One piece forms both sides and the rear of a water bath's housing, 468 mm wide and 335 mm deep, and 1,000 are needed a year. Measured from its front and lower edges, the deck rests on it 274.5 mm up, and the deck's skirt, 1.5 mm outside each side, is held by 2.9 mm screws 122, 199 and 276 mm back and 259 mm up; the left side takes a 138.6 x 30.6 mm carrying pocket at 116 and 146 mm, which lifts with 115 N, and an M12 drain outlet at 108 and 22.5 mm, while heater and sensors are changed through the right side, behind a 324 x 222 mm panel centred at 168 and 118 mm with screws 302 x 208 mm apart. At the rear, right of the centre line, sit a mains inlet that snaps into a 27.5 x 47.5 mm opening in 1.5 mm sheet (195, 74 mm up), an M10 bush (148, 99) and a power supply on M3 screws 74 x 62 mm apart (160, 184).

The mains inlet snaps into 1.5 mm sheet, and that sets the thickness. The piece is mild steel, turret punched, bent twice and powder coated. Punching suits it because the same machine cuts the openings and presses the raised seats for the deck.

There are six of these seats, each 1.5 mm high with a 10 mm flat top. They fill the gap to the deck's skirt. Without them the screws would pull the skirt inward. A 2.3 mm hole in each lets a 2.9 mm screw cut its own thread.

The service window measures 280 x 190 mm. The panel laps it by 22 mm at the ends and 16 mm above and below, which leaves metal for the four screws. A frame at least 23 mm wide remains around the window.

The pocket's opening is 139 x 31 mm, 0.2 mm clear on each side, so the lift of 115 N goes from the pocket straight into the sheet's upper edge. The outlet has a 12.5 mm hole and the bush 10.5 mm.

The model, in build123d:

```python
"""Casing. y runs back from the deck's front edge and z up from the bench, so the casing's front edge lies at y = 52 and its lower edge at z = 16."""

from build123d import *

T = 1.5
W, D, INSET = 474, 390, 3  # deck; the housing stands INSET inside it
BASE_Z = 16
HOUSING_Z = 290.5
SEAM_Y = 52
SIDE = W / 2 - INSET
BACK = D - INSET
PILOT, CLEAR = 2.3, 3.6  # for ST2.9 tapping screws; for the power supply's M3 screws
DECK_SCREWS = [(174 + 77 * k, 275) for k in range(3)]
PANEL_Y = 220
PANEL_Z = 134
PANEL_L = 324
PANEL_H = 222
PANEL_SCREWS = [(u, v) for u in (-151, 151) for v in (-104, 104)]
HANDLE_Y = 168
HANDLE_Z = 162
POCKET_L = 139
POCKET_H = 31
INLET_AT, INLET_CUT = (195, 90), (27.5, 47.5)
SUPPLY_AT, CUTOUT_AT, CUTOUT_HOLE = (160, 200), (148, 115), 10.5  # on the back
SUPPLY_HOLES = [(u, v) for u in (-37, 37) for v in (-31, 31)]
KNOB_Z = 38.5
OUTLET_Y = 160
OUTLET_HOLE = 12.5
LOW = (Align.CENTER, Align.CENTER, Align.MIN)
CUT = Mode.SUBTRACT


def right(x, y=0, z=0):
    """A frame that faces right; left and front likewise. Its y is up."""
    return Plane((x, y, z), (0, 1, 0), (1, 0, 0)).location


def left(x, y=0, z=0):
    return Plane((x, y, z), (0, -1, 0), (-1, 0, 0)).location


def front(x, y, z=0):
    return Plane((x, y, z), (1, 0, 0), (0, -1, 0)).location


def out(z):
    return Pos(0, 0, z)


def folded(plane, points, length, t=T, r=None):
    """Sheet bent along the middle line through points, length / 2 to each side of plane."""
    with BuildPart() as sheet:
        with BuildSketch(plane):
            with BuildLine():
                FilletPolyline(*points, radius=(r or t) + t / 2)
            trace(line_width=t)
        extrude(amount=length / 2, both=True)
    return sheet.part


def both(*half):
    """A symmetric line from its right half."""
    return [*half, *[(-u, v) for u, v in reversed(half)]]


WINDOW = (PANEL_L - 44, PANEL_H - 32)  # behind the service panel
DIMPLE_D, DIMPLE_H = 10, INSET - T  # seats for the deck's skirt

x, middle = SIDE - T / 2, Plane.XY.offset((BASE_Z + HOUSING_Z) / 2)
seats = [face(s * SIDE, *at) for face, s in ((right, 1), (left, -1)) for at in DECK_SCREWS]
with BuildPart() as casing:
    add(folded(middle, both((x, SEAM_Y), (x, BACK - T / 2)), HOUSING_Z - BASE_Z))
    with Locations(*seats):
        Cone(DIMPLE_D / 2 + DIMPLE_H, DIMPLE_D / 2, DIMPLE_H, align=LOW)
        with Locations(out(-T)):
            Cone(DIMPLE_D / 2 + DIMPLE_H, DIMPLE_D / 2, DIMPLE_H, align=LOW, mode=CUT)
        Cylinder(PILOT / 2, 4 * T, mode=CUT)
    with BuildSketch(right(SIDE, PANEL_Y, PANEL_Z)):
        Rectangle(*WINDOW)
        with Locations(*PANEL_SCREWS):
            Circle(PILOT / 2)
    with BuildSketch(left(-SIDE, HANDLE_Y, HANDLE_Z)):
        Rectangle(POCKET_L, POCKET_H)
    with BuildSketch(left(-SIDE, OUTLET_Y, KNOB_Z)):
        Circle(OUTLET_HOLE / 2)
    with BuildSketch(front(0, BACK - T)):
        with Locations(INLET_AT):
            Rectangle(*INLET_CUT)
        with Locations(CUTOUT_AT):
            Circle(CUTOUT_HOLE / 2)
        with Locations(SUPPLY_AT), Locations(*SUPPLY_HOLES):
            Circle(CLEAR / 2)
    extrude(amount=-T, mode=CUT)

result = casing.part
```
